- Holds the gearmotor that tips a litter basket. Peak torque 125 N·m.
- It stands on a 4 mm sheet container. Datum: the edge where the upright wall turns into a slope leaning back 30°; x down the wall, y out from it, z inwards from the gearmotor's mounting face, mm.
- Slope: holes for two M6 screws from inside, 24 apart along the slope, their middle 35 up from the edge, at z 7.5.
- Gearmotor: axis 42 off the slope, above that middle, so at x −51.3, y 18.9. Pilot 40 diameter, four M5 threads on a 52 circle, in line with the slope and square to it.
- A stiffening rib on the wall, 25 deep, has its side face at z 5. An M5 thread in that face sits at x 92, y 12.5.
- A shaft coupling starts at z 30.
- Outdoors; two a year.

On the two slope screws alone, 125 N·m over 24 mm would pull at the 4 mm sheet with 5.2 kN. The rib's thread is 126 mm from the middle of those screws, so thread and foot together hold the same torque with only 990 N at each. The bracket therefore gets a leg down to the rib.

Head and leg are one piece milled from 6061-T6 plate in two set-ups. The head is 15 mm thick, which gives the M6 threads in its foot 7.5 mm to either side of their centres. Its 36 mm radius leaves 7 mm outside the M5 holes.

The leg must pass between the motor's face and the rib's side, so it is 5 mm thick. It is wide instead: about 41 mm at the top, where 990 N x 88 mm gives 62 MPa, tapering to an 18 mm eye. It stands at least 2 mm off the wall, and a 10 mm fillet eases the corner where it meets the head.

The part in CadQuery (millimetres):

```python
"""Motor bracket."""

import math
import cadquery as cq

CHASSIS_TOP = 372
CHASSIS_LID_T = 6
RAIL = 40
RAIL_Z = CHASSIS_TOP + CHASSIS_LID_T
FLOOR_Z = RAIL_Z + RAIL
TUB_ORIGIN = (140, -367, FLOOR_Z)
TUB_H = 319
SLOPE, SLOPE_L = 30, 60
SLOPE_Z = TUB_H - SLOPE_L * math.cos(math.radians(SLOPE))
ROOF_RIB_Y = (562, 692, 822)
WALL_RIB = (40, 25)
BASKET_Y = -65
SHAFT_RISE, SHAFT_SHIFT = 42, 5  # from the middle of the sloping face
BLOCK_FOOT = 22
BLOCK_PITCH = 24
BRACKET_Y, BRACKET_T, BRACKET_R, GEAR_PCD, GEAR_PILOT = 400, 15, 36, 52, 40
LEG_Z, LEG_R, LEG_GAP, LEG_FILLET = 175, 9, 2, 10  # the bracket's leg takes the gearmotor's torque to a wall rib
METRIC = {2: (0.4, 3.8, 1.5), 2.5: (0.45, 4.5, 2), 3: (0.5, 5.5, 2.5), 4: (0.7, 7, 3), 5: (0.8, 8.5, 4), 6: (1, 10, 5), 8: (1.25, 13, 6), 10: (1.5, 16, 8)}
CLEAR = {2: 2.4, 2.5: 2.9, 3: 3.4, 4: 4.5, 5: 5.5, 6: 6.6, 8: 9, 10: 11}


def on_circle(centre, radius, angle):
    return (centre[0] + radius * math.cos(angle), centre[1] + radius * math.sin(angle))


def touch(point, centre, radius, side):
    """Where a line from the point touches the circle."""
    dx, dy = point[0] - centre[0], point[1] - centre[1]
    return on_circle(centre, radius, math.atan2(dy, dx) + side * math.acos(radius / math.hypot(dx, dy)))


def tap_blind(x, d, depth):
    """A tapped hole into the bracket's foot, square to the slope."""
    pitch = METRIC[d][0]
    core = (d - pitch) / 2
    return (
        cq.Workplane(BRACKET_FOOT)
        .workplane(offset=BRACKET_T / 2)
        .center(x, 0)
        .polyline([(0, 0), (d / 2, 0), (d / 2, depth), (core, depth), (core, depth + 3 * pitch), (0, depth + 3 * pitch + 0.6 * core)])
        .close()
        .revolve(360, (0, 0, 0), (0, 1, 0))
    )


ALONG = (math.cos(math.radians(SLOPE)), math.sin(math.radians(SLOPE)), 0)
BRACKET_FOOT = cq.Plane(
    origin=tuple(-(SLOPE_L / 2 + SHAFT_SHIFT) * c for c in ALONG),
    xDir=ALONG,
    normal=(0, 0, 1),
)
BRACKET_BORE = BRACKET_FOOT.toWorldCoords((0, SHAFT_RISE)).toTuple()[:2]
LEG_EYE = (SLOPE_Z - LEG_Z, WALL_RIB[1] / 2)
LEG_T = BASKET_Y - TUB_ORIGIN[1] + BRACKET_Y + BRACKET_T - ROOF_RIB_Y[1] - WALL_RIB[0] / 2


def bracket_blank():
    toe = BRACKET_FOOT.toWorldCoords((-BLOCK_FOOT, 0)).toTuple()[:2]
    knee = (LEG_GAP / math.tan(math.radians(SLOPE)), LEG_GAP)
    dx, dy = LEG_EYE[0] - BRACKET_BORE[0], LEG_EYE[1] - BRACKET_BORE[1]
    hip_angle = math.atan2(dy, dx) + math.acos((BRACKET_R - LEG_R) / math.hypot(dx, dy))
    return (
        cq.Workplane("XY")
        .moveTo(*toe)
        .lineTo(*knee)
        .lineTo(*touch(knee, LEG_EYE, LEG_R, 1))
        .threePointArc((LEG_EYE[0] + LEG_R, LEG_EYE[1]), on_circle(LEG_EYE, LEG_R, hip_angle))
        .lineTo(*on_circle(BRACKET_BORE, BRACKET_R, hip_angle))
        .threePointArc((BRACKET_BORE[0] - BRACKET_R, BRACKET_BORE[1]), touch(toe, BRACKET_BORE, BRACKET_R, -1))
        .close()
        .extrude(BRACKET_T)
        .edges(cq.selectors.NearestToPointSelector((knee[0], knee[1], BRACKET_T / 2)))
        .fillet(LEG_FILLET)
    )


def make_motor_bracket():
    """Stands on the slope; its leg lies against the side of a wall rib."""
    above_leg = (
        cq.Workplane("XY")
        .box(LEG_EYE[0] + LEG_R + 1, 2 * BRACKET_R + 1, BRACKET_T - LEG_T, centered=False)
        .translate((0, -1, LEG_T))
    )
    gear_holes = (
        cq.Workplane(cq.Plane(origin=(*BRACKET_BORE, 0), xDir=ALONG, normal=(0, 0, 1)))
        .circle((GEAR_PILOT + 0.1) / 2)
        .polarArray(GEAR_PCD / 2, 0, 360, 4)
        .circle(CLEAR[5] / 2)
        .extrude(BRACKET_T)
    )
    leg_hole = cq.Workplane("XY").center(*LEG_EYE).circle(CLEAR[5] / 2).extrude(LEG_T)
    bracket = bracket_blank().cut(above_leg).cut(gear_holes).cut(leg_hole)
    for side in (-1, 1):
        bracket = bracket.cut(tap_blind(side * BLOCK_PITCH / 2, 6, 14))
    return bracket


result = make_motor_bracket()
```
